One end of a barbell can be held near the floor in a socket that tilts and swings. This part is the tilting half of the joint. The datum is the axis of a level axle that sticks out of a rack post.

- Axle: 24.9 mm thick, with 89 mm free between the post's face and a retaining pin.
- Two flanged plain bushes run on it: 34 mm outside, 19 mm deep, with flanges 38 mm across and 3 mm thick. About 1 mm of end play.
- An upright tube, 25 mm outside and 57 mm long, holds the second pivot. It is welded to the middle of this part, its axis square to the axle and at most 35 mm from it.
- Load at the second pivot: up to 662 N, in any direction.
- Indoors, 1,500 a year.

The bushes choose the stock: S235 tube, 38 × 2, has a 34 mm bore and an outside equal to their flanges. The length is what the axle leaves, 89 − 2 × 3 − 1 = 82 mm. Set at the ends, the bushes stand as far apart as they can against rocking, 63 mm from middle to middle. A load square to the axle gives each of them 331 N. A load along the axle acts 26.5 mm off its axis and presses them sideways with 662 × 26.5 / 63 = 278 N. The worst slant between the two puts √(331² + 278²) = 432 N on one bush, and on 19 × 25 mm that is only 0.9 MPa.

Two round tubes that merely touch give a poor weld. So a 25 mm hole saw, run 26.5 mm from the axis, copes the side, and the upright tube sinks in by 5 mm. The cut opens the bore, but the upright tube closes it again and clears the axle by 1.5 mm. It also stays 9.5 mm away from each bush.

Sawn, coped in a jig, welded and powder coated, with the bushes fitted last.

The part in OpenSCAD (millimetres):

```openscad
// Cross sleeve, drawn standing on end: z is the axle's axis, counted from one
// end of the sleeve, and the upright tube lies along x.

$fn = 96;

WALL = 2;
BAR = 25;  // stock size of the upright sleeve
CROSS_L = 82;
PIVOT_SLEEVE = 38;  // outside diameter
UPRIGHT_SLEEVE = BAR;  // outside diameter
CROSS_OFFSET = 26.5;  // the upright sleeve lies 5 deep in a cope of the cross sleeve

eps = 0.01;

module sleeve() {
    difference() {
        cylinder(d = PIVOT_SLEEVE, h = CROSS_L);
        translate([0, 0, -eps])
            cylinder(r = PIVOT_SLEEVE / 2 - WALL, h = CROSS_L + 2 * eps);
    }
}

module cope() {
    translate([0, -CROSS_OFFSET, CROSS_L / 2])
        rotate([0, 90, 0])
            cylinder(d = UPRIGHT_SLEEVE, h = 2 * PIVOT_SLEEVE, center = true);
}

difference() {
    sleeve();
    cope();
}
```
